- Holds the wound stator of a wheel-hub motor on a fixed axle.
- Datum: the outboard end of the axle's 20 mm seat; depths run inboard.
- Axle: 20.01 mm, with a 6 x 6 x 28 mm key standing 2.5 mm out, between depths 1 and 29. Opposite the key, leads leave the axle through a slot 9.6 mm wide, between depths 13 and 31.
- A bearing begins at depth 34. Its inner ring, 27 mm across, stands still with the axle; its outer ring turns.
- A fixed support ring, 24 mm across, begins at the datum and runs outboard.
- Stator: steel laminations, bore 92 mm, yoke about 5 mm thick, from 1 mm outboard of the datum to depth 24. It must sit true, as the air gap is narrow.
- An encoder head bears at depth 11, on two M3 screws 33 mm from the axis and 9 mm apart, a quarter turn from the key.
- A turning boss, 52 mm across, comes within 1.5 mm outboard of the datum.
- Torque: 40 N m peak, both ways. The motor runs warm.
- 600 a year.

The torque passes from stator to carrier to key. At the key, 40 N m on a 10 mm radius is 4 kN, over 22 x 2.5 mm of flank: 73 MPa. That and the heat point to steel, which grows with axle and laminations, so both press fits keep their grip. I turn it from C45, so bore and stator seat come true to each other.

The stator seat is 92.08 mm, 0.08 over the bore, and 12 mm long. It needs about 2 MPa of pressure to hold 40 N m by friction; stretching the 5 mm yoke gives several times that. A 96 mm lip stops the stator at its outboard end.

The web is 11 mm thick and ends at depth 11, where the encoder head bears. A 32 mm hub runs on to depth 33.8, just short of the bearing, and gives the key its length. A slot in the hub lets the leads out. Three 18 mm holes lighten the web, and an 82 mm recess clears the turning boss.

The part in FreeCAD (millimetres):

```python
"""Stator carrier. Pressed on and keyed: the motor's peak torque loads the key's flank with 73 MPa.
z runs outboard, and the brief's datum is at z = 3; the key lies toward +x."""

import math
import FreeCAD as App
import Part
from FreeCAD import Vector

CLEAR = {3: 3.4, 4: 4.5, 5: 5.5, 6: 6.6, 8: 8.4, 10: 10.5}
STATOR_KEY = (6, 6, 3.5, 28, -12)
STATOR_BORE = 92
STACK = (-21, 4)
LEAD_BORE, LEAD_SLOT = 10, (-28, -10)
CARRIER_Z, CARRIER_WEB_Z, CARRIER_HUB = (-30.8, 3), -8, 32
CARRIER_HOLES = (3, 60, 18)
HEAD_SCREWS = [(-4.5, 33), (4.5, 33)]
JOURNAL_6004 = 20.01
STATOR_FIT = 0.08

TURNED = {
    "stator carrier": ([(CARRIER_HUB, CARRIER_Z[0], 3), (CARRIER_HUB, CARRIER_WEB_Z, -1), (STATOR_BORE + STATOR_FIT, CARRIER_WEB_Z, 0.8), (STATOR_BORE + STATOR_FIT, STACK[1]), (96, STACK[1]), (96, 7, 0.5)],
                       [(JOURNAL_6004 - 0.02, CARRIER_Z[0], 0.5), (JOURNAL_6004 - 0.02, CARRIER_Z[1], 0.4), (82, CARRIER_Z[1]), (82, 7, 0.5)]),
}


def polar(radius, degrees):
    return radius * math.cos(math.radians(degrees)), radius * math.sin(math.radians(degrees))


def circle_of(count, diameter, start=0):
    return [polar(diameter / 2, start + 360 * k / count) for k in range(count)]


def bore(shape, d, z0, z1, spots):
    for x, y in spots:
        shape = shape.cut(Part.makeCylinder(d / 2, z1 - z0, Vector(x, y, z0)))
    return shape


def outline(corners):
    """A polygon of (x, z) or (x, z, edge): a positive edge is a chamfer, a negative one a radius."""
    points = [Vector(c[0], 0, c[1]) for c in corners]
    trimmed = []
    for i, corner in enumerate(corners):
        point = points[i]
        edge = corner[2] if len(corner) > 2 else 0
        before = (points[i - 1] - point).normalize()
        after = (points[(i + 1) % len(points)] - point).normalize()
        half = before.getAngle(after) / 2
        reach = edge if edge >= 0 else -edge / math.tan(half)
        middle = None
        if edge < 0:
            middle = point + (before + after).normalize() * (-edge / math.sin(half) + edge)
        trimmed.append((point + before * reach, middle, point + after * reach))

    edges = []
    for i, (start, middle, end) in enumerate(trimmed):
        edges.append(Part.LineSegment(trimmed[i - 1][2], start).toShape())
        if middle is not None:
            edges.append(Part.Arc(start, middle, end).toShape())
        elif (end - start).Length > 1e-6:
            edges.append(Part.LineSegment(start, end).toShape())
    return Part.Face(Part.Wire(edges))


def half_section(name):
    outside, inside = TURNED[name]
    return outline([(d / 2, *rest) for d, *rest in outside + inside[::-1]])


def turn(name):
    turned = half_section(name).revolve(Vector(0, 0, 0), Vector(0, 0, 1), 360)
    return Part.makeSolid(turned.Shells[0])


def keyway(key, d, z0, z1):
    width, height, depth = key[:3]
    return Part.makeBox(d / 2 + height - depth + 0.3, width, z1 - z0, Vector(0, -width / 2, z0))


def lead_slot():
    r = (LEAD_BORE - 0.4) / 2
    low, high = LEAD_SLOT[0] + r, LEAD_SLOT[1] - r
    return Part.Face(Part.Wire([
        Part.LineSegment(Vector(0, r, low), Vector(0, r, high)).toShape(),
        Part.Arc(Vector(0, r, high), Vector(0, 0, LEAD_SLOT[1]), Vector(0, -r, high)).toShape(),
        Part.LineSegment(Vector(0, -r, high), Vector(0, -r, low)).toShape(),
        Part.Arc(Vector(0, -r, low), Vector(0, 0, LEAD_SLOT[0]), Vector(0, r, low)).toShape(),
    ]))


carrier = turn("stator carrier")
carrier = bore(carrier, CARRIER_HOLES[2], -10, 10, circle_of(*CARRIER_HOLES[:2], 30))
carrier = bore(carrier, CLEAR[3], -10, 10, HEAD_SCREWS)
carrier = carrier.cut(keyway(STATOR_KEY, 20, *CARRIER_Z))
carrier = carrier.cut(lead_slot().extrude(Vector(-CARRIER_HUB, 0, 0)))

result = carrier.removeSplitter()
Part.show(result)
```
